We need the lower front member of a welded cabinet frame for a lab machine, 150 a year. Datum: machine middle x = 0, heights from the room floor, depth from the member's own centreline.

- Ends meet 40 x 40 mm steel corner posts, faces at x = ±895.
- Two floor plates lie on it at height 112, held by M4 screws from above at x = -750, -300, 250 and 850.
- A cover skin lies against its underside at height 32: M4 screws at x = ±270 and ±810 on the centreline, and at x = ±876, 7 mm either side of it.
- A 40 x 40 post stands on it at x = 103, and a 40 mm square rail meets its back there, flush with the top.

It carries 400 N at mid-length. Cabinet doors turn on the floor plates with 3 mm gaps, so sag must stay below 1 mm. Screws can be reached from outside only. Indoor use, occasional spills.

The heights of floor and cover fix an 80 mm deep member, and the 40 mm posts suggest 40 mm of width, so the welds run on flush faces. I take 40 x 80 mm rectangular steel tube, sawn square to 1,790 mm.

Since nobody can hold a nut inside a closed tube, the wall has to carry the threads. At 4 mm it gives an M4 screw more than five turns. There are four tapped holes on top and eight below. The outer pairs sit 7 mm off centre, still on the flat between the 8 mm corner radii.

For sag I count the ends as hinged: 400 x 1,790³ / (48 x 210,000 x 648,000) = 0.35 mm, well inside 1 mm. The 648,000 mm⁴ allows for the tube's rounded corners.

S235 welds easily. The tube is powder coated with the finished frame, with the threads masked.

CAD program (FreeCAD, mm):

```python
"""Front sill. x and z run from the brief's datums; the sill's own centreline lies at y = -325, with the machine's front toward -y."""

import FreeCAD as App
import Part
from FreeCAD import Vector

SKIN = 2
CABINET_BOTTOM = 30
TUBE, TUBE_WALL, SILL_HIGH = 40, 4, 80
POST_X = 915
FRONT_Y = -325
FRAME_BOTTOM = CABINET_BOTTOM + SKIN
FLOOR_THICK = 5
SILL_TOP = FRAME_BOTTOM + SILL_HIGH
FLOOR = SILL_TOP + FLOOR_THICK
Z = Vector(0, 0, 1)
SIDES = (-1, 1)
COARSE = {4: 0.7}

# Screw code, the way the heads face, and the places under the heads
FLOOR_SCREWS = ("ISO7380 M4x10", Z, [Vector(x, FRONT_Y, FLOOR) for x in (-750, -300, 250, 850)])
PLINTH_SCREWS = ("ISO7380 M4x8", -Z, [Vector(s * x, FRONT_Y + y, CABINET_BOTTOM) for s in SIDES for x, y in ((270, 0), (810, 0), (876, -7), (876, 7))])


def size(code):
    return map(float, code.split(" M")[1].split("x"))


def tapped(*patterns):
    """Cylinders to cut for the screws, from the places down into the part."""
    tools = []
    for code, way, places in patterns:
        d, length = size(code)
        depth = length + 4 * COARSE[d]
        tools += [Part.makeCylinder(d / 2, depth, p, -way) for p in places]
    return tools


def bar(wide, high, radius):
    """A bar along x between the posts, with its long edges rounded."""
    start = TUBE / 2 - POST_X
    corner = Vector(start, FRONT_Y - wide / 2, SILL_TOP - SILL_HIGH / 2 - high / 2)
    box = Part.makeBox(-2 * start, wide, high, corner)
    return box.makeFillet(radius, [e for e in box.Edges if e.BoundBox.XLength > 1])


sill = bar(TUBE, SILL_HIGH, 2 * TUBE_WALL)
sill = sill.cut(bar(TUBE - 2 * TUBE_WALL, SILL_HIGH - 2 * TUBE_WALL, TUBE_WALL))
sill = sill.cut(tapped(FLOOR_SCREWS, PLINTH_SCREWS))

result = sill
Part.show(result)
```
